- Main link between hip and knee in the left leg of a 38 kg walking robot.
- Positions: down from the hip roll axis; outward from the leg's middle plane.
- Hip neck: a slot 48.12 mm wide fore and aft, its floor 126 down. Two M5 bolts cross it at 132 down, 12 mm either side of the middle plane.
- Knee drive: 96 mm round, axis sideways at 190 down. Its face, 4 mm inward, looks outward and has six M5 threads on an 85 mm circle.
- The drive's crank sweeps a 44 mm radius. Its link runs down to the shank.
- A separate outer plate meets this part 27.5 mm outward.
- On the inner face, 40 mm inward, a cover over the drive's back takes three M3 screws, 51.8 mm from the drive's axis. A clip for the leg's cable takes one more, 265.5 down and 9.2 mm behind the knee axis.
- Knee axis: 305 down. The shank's tongue fills 14.4 inward to 26.4 outward and turns from −5° to 135°. Its pin runs in a flanged bush, 14 mm outside and 9 mm long.
- Peak loads: 102 N m at the knee, 54 N m about the leg's length.
- 50 a year.

Crank, link and shank all have to go in from the side, so this piece stays open at the outer plate's plane. It carries only the inner arm of the knee. I mill it from 6061 billet; at 50 a year a casting die would not pay.

A 112 mm drum holds the drive in a 96.1 mm bore, against a 4 mm lip with countersunk holes. Outside the lip, the crank's room has a 48.5 mm radius, which clears the crank by 4.5 mm. The remaining 7.5 mm wall takes the plate's M3 threads. The room opens to the back and downward for the link.

On top, a tenon 48 mm wide and 55 mm long fits the neck with 0.12 mm of play, which the two bolts draw up. Its long flanks carry the twisting load.

The inner knee arm is 24.5 mm deep. Above the bush it is pocketed to a 4 mm skin to save weight.

The part in CadQuery (millimetres):

```python
"""Left thigh."""

import math
import cadquery as cq

THIGH = 305
PITCH = {2: 0.4, 2.5: 0.45, 3: 0.5, 4: 0.7, 5: 0.8, 6: 1, 8: 1.25}  # ISO metric coarse
CLEARANCE = {2: 2.4, 2.5: 2.9, 3: 3.4, 4: 4.5, 5: 5.5, 6: 6.6}  # ISO 273 medium
SUNK_HEAD = 2.24  # ISO 10642, times the thread
PRESS = 0.02  # a reamed hole lies this far under its pin, or over it for a slip fit
SEAT = 0.1  # a link's bore over its actuator
LEAD = 0.5  # lead-in chamfers
LINK_LIP = 4  # of the link that the housing is screwed to
OUTPUT = 5  # the output face

LARGE = {
    "d": 96,  # housing
    "screw": 5,  # at housing face, output and carrier
    "mount": 85,  # bolt circle of the housing face
    "flange": 70,
}
CLIP = (1.2, 8, 9)  # P-clip: band, width, from the cable to its screw
CAN_LENGTH = 48
HIP_NECK = (38.5, 63, 8)  # radius, lower face, thickness of its flange
SLEEVE = (114, 60, 2)  # diameter, height, wall
YAW_FACE = HIP_NECK[1] + SLEEVE[2] + CAN_LENGTH
NECK_WEB = 8  # of the thigh neck
TENON = (27.5, 24)  # half length, half width
TENON_TOP = YAW_FACE + OUTPUT + NECK_WEB
TENON_BOLTS = (12, TENON_TOP + 6, 29)  # from the middle, below the hip, seat of the head
KNEE_DRIVE_Z = 190
KNEE_DRUM_R = 56
KNEE_R = 25
THIGH_INNER = 40
KNEE_NOTCH = (-15.5, 27.5)  # between the fork's arms; the plate parts from the thigh at the second
CRANK_ROOM = 48.5
DRUM_BOLTS = 51.8  # radius of the screws in the drum's wall
KNEE_BUSH = (12, 14, 9, 20, 1)  # bore, outside, length, flange, its thickness
KNEE_CLIP = (17, -270, 30)  # where the cable crosses it on the inner arm, and its lean


def sin(angle):
    return math.sin(math.radians(angle))


def cos(angle):
    return math.cos(math.radians(angle))


def across(x):
    """The workplane across the leg at x, in y and z."""
    return cq.Workplane("YZ", origin=(x, 0, 0))


def belt(x, *wheels):
    """The outline at x that runs anticlockwise round circles (y, z, r); r is negative in a hollow."""
    runs = []
    for (ax, ay, ar), (bx, by, br) in zip(wheels, wheels[1:] + wheels[:1]):
        heading = math.atan2(by - ay, bx - ax) + math.asin((ar - br) / math.hypot(bx - ax, by - ay))
        ox, oy = math.sin(heading), -math.cos(heading)
        runs.append(((ax + ox * ar, ay + oy * ar), (bx + ox * br, by + oy * br)))
    wire = across(x).moveTo(*runs[0][0])
    for (_, end), (following, _) in zip(runs, runs[1:] + runs[:1]):
        wire = wire.lineTo(*end).tangentArcPoint(following, relative=False)
    return wire.close()


def tapped(part, face, spots, m, depth):
    """Blind threads at their major diameter, drilled three pitches deeper."""
    return (
        part.copyWorkplane(face)
        .pushPoints(spots)
        .hole(m, depth)
        .pushPoints(spots)
        .hole(m - PITCH[m], depth + 3 * PITCH[m])
    )


KNEE_DRIVE = (0, -KNEE_DRIVE_Z)
KNEE_HOLLOW = (22, 25 - THIGH, -8)  # behind the knee, for the calf
THIGH_LEAN = math.degrees(math.asin((KNEE_DRUM_R - KNEE_R) / (THIGH - KNEE_DRIVE_Z)))  # of its front


def drum_point(angle, down=0):
    """On the screws' circle, or so far on from there along the thigh's front."""
    return (
        DRUM_BOLTS * cos(angle) + down * sin(THIGH_LEAN),
        DRUM_BOLTS * sin(angle) - KNEE_DRIVE_Z - down * cos(THIGH_LEAN),
    )


def make_left_thigh():
    """The drum for the knee drive, the room for crank and link, and the inner arm of the knee."""
    inner, parting = KNEE_NOTCH
    length, half = TENON
    thigh = belt(-THIGH_INNER, (*KNEE_DRIVE, KNEE_DRUM_R), (0, -THIGH, KNEE_R), KNEE_HOLLOW).extrude(
        THIGH_INNER + parting
    )

    tenon = (
        cq.Sketch()
        .push([KNEE_DRIVE])
        .circle(KNEE_DRUM_R)
        .reset()
        .push([(0, -(TENON_TOP + KNEE_DRIVE_Z) / 2)])
        .rect(2 * half, KNEE_DRIVE_Z - TENON_TOP)
        .reset()
        .push([(0, -KNEE_DRIVE_Z - 20)])
        .rect(120, 100, mode="s")
        .reset()
        .clean()
        .vertices(cq.selectors.BoxSelector((-half - 1, -TENON_TOP - 20, -1), (half + 1, -TENON_TOP - 10, 1)))
        .fillet(7.5)
        .reset()
        .vertices(">Y")
        .fillet(2)
        .reset()
    )
    thigh = thigh.union(across(-length).placeSketch(tenon).extrude(length + parting))

    # crank room, open to the back and the knee
    thigh = thigh.cut(belt(0, (*KNEE_DRIVE, CRANK_ROOM), (0, -THIGH, KNEE_R - 8)).extrude(parting))
    thigh = thigh.cut(
        across(0)
        .polyline([(20, -210), (70, -210), (70, -340), (-60, -340), (-60, 26 - THIGH), (0, 26 - THIGH)])
        .close()
        .extrude(parting)
    )

    # the notch for the shank's tongue
    notch = (
        across(0)
        .polyline(
            [(-60, 26 - THIGH), (-20, 26 - THIGH), (-29, -246), (0, -250), (60, -238), (60, -340), (-60, -340)]
        )
        .close()
        .extrude(inner)
        .edges(cq.selectors.NearestToPointSelector((inner / 2, -29, -246)))
        .fillet(7.5)
    )
    thigh = thigh.cut(notch)
    thigh = thigh.cut(
        belt(inner, (-16, -258, 7.5), (-10, -279, 7.5), (1, -277, 7.5), (12, -257, 7.5)).extrude(
            -THIGH_INNER - inner + 4
        )
    )

    # the bore for the actuator, and the lip that its housing is screwed to
    outer_face = cq.Workplane("ZY", origin=(-THIGH_INNER, 0, 0))  # in z and y
    bore = LARGE["d"] + SEAT
    screw = LARGE["screw"]
    thigh = (
        thigh.copyWorkplane(outer_face)
        .pushPoints([(-KNEE_DRIVE_Z, 0)])
        .cskHole(bore, bore + 2 * LEAD, 90, THIGH_INNER - LINK_LIP)
        .copyWorkplane(cq.Workplane("YZ", origin=(0, 0, -KNEE_DRIVE_Z)))
        .pushPoints([(0, 0)])
        .hole(LARGE["flange"] + 1, LINK_LIP)
        .copyWorkplane(cq.Workplane("YZ", origin=(0, 0, -KNEE_DRIVE_Z)))
        .polarArray(LARGE["mount"] / 2, 0, 360, 6)
        .cskHole(CLEARANCE[screw], SUNK_HEAD * screw, 90, LINK_LIP)
    )

    # seat of the knee bush
    _, outside, bush_length, _, flange = KNEE_BUSH
    thigh = (
        thigh.copyWorkplane(across(inner))
        .pushPoints([(0, -THIGH)])
        .cskHole(outside, outside + 2 * flange, 90, bush_length + LEAD)
    )

    # screws and dowels of the plate
    plate_screws = [drum_point(a) for a in (-10, 45, 135, 180)]
    plate_screws += [drum_point(180 + THIGH_LEAN, down) for down in (25, 66)]
    plate_dowels = [drum_point(18), drum_point(180 + THIGH_LEAN, 46)]
    thigh = tapped(thigh, across(parting), plate_screws, 3, 9)
    thigh = thigh.copyWorkplane(across(parting)).pushPoints(plate_dowels).hole(3 - PRESS, 5)

    # screws of the knee cover and the cable's clip
    knee_cover_screws = [drum_point(a)[::-1] for a in (15, 165, 270)]
    thigh = tapped(thigh, outer_face, knee_cover_screws, 3, 10)
    y, z, lean = KNEE_CLIP
    thigh = (
        thigh.copyWorkplane(outer_face)
        .pushPoints([(z + CLIP[2] * sin(lean), y - CLIP[2] * cos(lean))])
        .hole(3, 6)
    )

    # tenon bolts
    return (
        thigh.copyWorkplane(cq.Workplane("ZX", origin=(0, half + 5, 0)))
        .pushPoints([(-TENON_BOLTS[1], side * TENON_BOLTS[0]) for side in (1, -1)])
        .hole(5.1, 2 * half + 10)
    )


result = make_left_thigh()
```
